Each of a carrier's two conveyor strands runs on a beam 1,310 mm long, and this part is the beam's outer side. It stands on the carrier's floor and is joined to a tube 40 mm wide and 30 mm high, whose top is 147.3 mm above the floor. A plastic wear strip lies on both; its five screws come down 24 mm from the chain's middle, at 0, ±240 and ±480 mm from mid-length, and must stay clear of the chain. A tensioning idler bolts to the inner face with M10, 61 mm up and 180 mm from mid-length, needs 20 mm of travel along the beam, and pulls with up to 3.2 kN at the drive's rated torque. An M8 screw sets it and takes its pull along the beam; the screw sits in a lug welded to the outer face, on the same side of mid-length and 140 mm from it. A pallet puts 7.4 kN on each strand. The number needed is 100 a year.

A flat plate is enough here: it carries load down to the floor and gives the idler a face to clamp against. I cut it by laser from 8 mm S355, 1,310 by 147.3 mm, the full height of the beam.

The strip's screws decide where the plate stands. Its middle lies 24 mm from the chain's middle, right under them, so five M4 threads go into its top edge, outside the chain's path. In 8 mm of plate an M4 leaves 2 mm on each side, which is little, so the holes are drilled in a jig. They are tapped 9 mm deep.

The idler's bolt has an 11 mm slot with 20 mm between its end centres. Three windows are cut between 25 and 100 mm up. They leave 47 mm of plate above them, well clear of the threads. Plate and holes have no hand, so the same piece serves both strands.

The model, in OpenSCAD:

```openscad
// Chain guard.

$fn = 96;

PLATE = 8;
CLEAR_10 = 11;
PITCH_4 = 0.7;
CHAIN_10B = [15.875, 10.16, 9.65, 14.7];
CHAIN_BED = 153;
TUBE_HALF = 655;
STRIP_T = 8;
STRIP_SCREWS = [-480 : 240 : 480];
STRIP_TAP = 9;
BEAM_TOP = round(10 * (CHAIN_BED + (CHAIN_10B[3] - CHAIN_10B[1]) / 2 - STRIP_T)) / 10;
SNUB_Y = -180;
SNUB_Z = 61;
SNUB_TRAVEL = 20;
eps = 0.01;

// A rectangle between two corners.
module rect(u0, u1, v0, v1, r = 0) {
    translate([u0 + r, v0 + r])
        offset(r = r)
            square([u1 - u0 - 2 * r, v1 - v0 - 2 * r]);
}

// A hole down from the origin, open at the top.
module drill(d, depth) {
    translate([0, 0, -depth])
        cylinder(d = d, h = depth + eps);
}

// Blind tapped hole: the thread, and the core hole three pitches deeper.
module tap(d, pitch, depth) {
    drill(d, depth);
    drill(d - pitch, depth + 3 * pitch);
}

module slot(travel, d) {
    hull()
        for (u = [-travel / 2, travel / 2])
            translate([u, 0])
                circle(d = d);
}

module profile() {
    difference() {
        rect(-TUBE_HALF, TUBE_HALF, 0, BEAM_TOP);
        for (y = [[-480, -260], [-80, 180], [220, 480]])
            rect(y[0], y[1], 25, 100, 15);
        translate([SNUB_Y, SNUB_Z])
            slot(SNUB_TRAVEL, CLEAR_10);
    }
}

difference() {
    rotate([90, 0, 90])
        linear_extrude(height = PLATE, center = true)
            profile();
    for (y = STRIP_SCREWS)
        translate([0, y, BEAM_TOP])
            tap(4, PITCH_4, STRIP_TAP);
}
```
